On our milling machine the ram slides 450 mm through a dovetail guide on the turret. Along its right flank a gap is left for a gib, which takes up the play and clamps the ram.

The guide is 570 mm long. The flank leans at 55 degrees and is 27 mm wide. Square to it, the gap measures 8.2 mm; between the ram's underside and the groove's floor there are 24 mm of height.

Two level M10 screws with flat ends press on the gib, 12 mm below the ram's underside, 125 and 480 mm from the guide's front end. With 200 N on its 85 mm lever, each gives 200 x 85 / (0.2 x 10) = 8500 N. The moving ram must not drag the gib along. The guide is oiled by hand. Plan for 200 pieces a year.

The two screws can set the play as well as clamp, so the gib needs no taper. A straight piece of bright C45 flat bar, sawn to length, is enough.

It is 8 mm thick, which leaves 0.2 mm for the screws to take up. Leaning at 55 degrees, its 22 mm width needs 22 x 0.82 + 8 x 0.57 = 22.6 mm of the 24 mm height. At 562 mm it ends 4 mm inside the guide at both ends.

The level screws meet the leaning face 35 degrees off square and would slide on it. I therefore sink a 10.5 mm seat for each, aslant, with an upright floor that the flat end meets squarely. The seats' walls also keep the ram from dragging the gib along. At the deepest edge 2.4 mm of steel remains. Each screw presses with 8500 N / 78.5 mm² = 108 MPa, which C45 bears without being dented.

The model, in OpenSCAD:

```openscad
// Ram gib, lying flat on the face that bears on the ram. The origin is the middle of that face;
// x runs toward the guide's rear, and the guide's front end is at x = -285.

$fn = 96;

WAY_PLAY = 0.03;
COLUMN_BACK = 570;
RAM_HALF = 150;
RAM_Z = [1678, 1842];
RAM_WAY_HALF = 100;
RAM_LOCKS = [for (y = [125, 480]) [RAM_HALF, y, 1666]];
RAM_GIB_SIZE = [8, 22];
RAM_LOCK_TIP = -35;
RAM_GIB = [RAM_WAY_HALF + WAY_PLAY, COLUMN_BACK / 2, RAM_Z[0]];
RAM_GIB_TILT = 55;
RAM_GIB_SHIFT = 18.2;


// Places machine coordinates in the gib's own frame. They count x from the ram's middle plane,
// y from the guide's front end and z from the floor; the ram's underside is at z = 1678.
module in_gib_frame() {
    translate([0, RAM_GIB_SHIFT, 0])
        rotate([-RAM_GIB_TILT, 0, 0])
            rotate([0, 0, -90])
                translate(-RAM_GIB)
                    children();
}


module rod(d, z0, z1) {
    translate([0, 0, z0])
        cylinder(d = d, h = z1 - z0);
}


module gib() {
    length = COLUMN_BACK - 8;

    difference() {
        translate([-length / 2, -RAM_GIB_SIZE[1] / 2, 0])
            cube([length, RAM_GIB_SIZE[1], RAM_GIB_SIZE[0]]);

        // Flat-bottomed seats for the tips of the ram locks.
        in_gib_frame()
            for (seat = RAM_LOCKS)
                translate(seat)
                    rotate([90, 0, 90])
                        rod(10.5, RAM_LOCK_TIP, 0);
    }
}


gib();
```
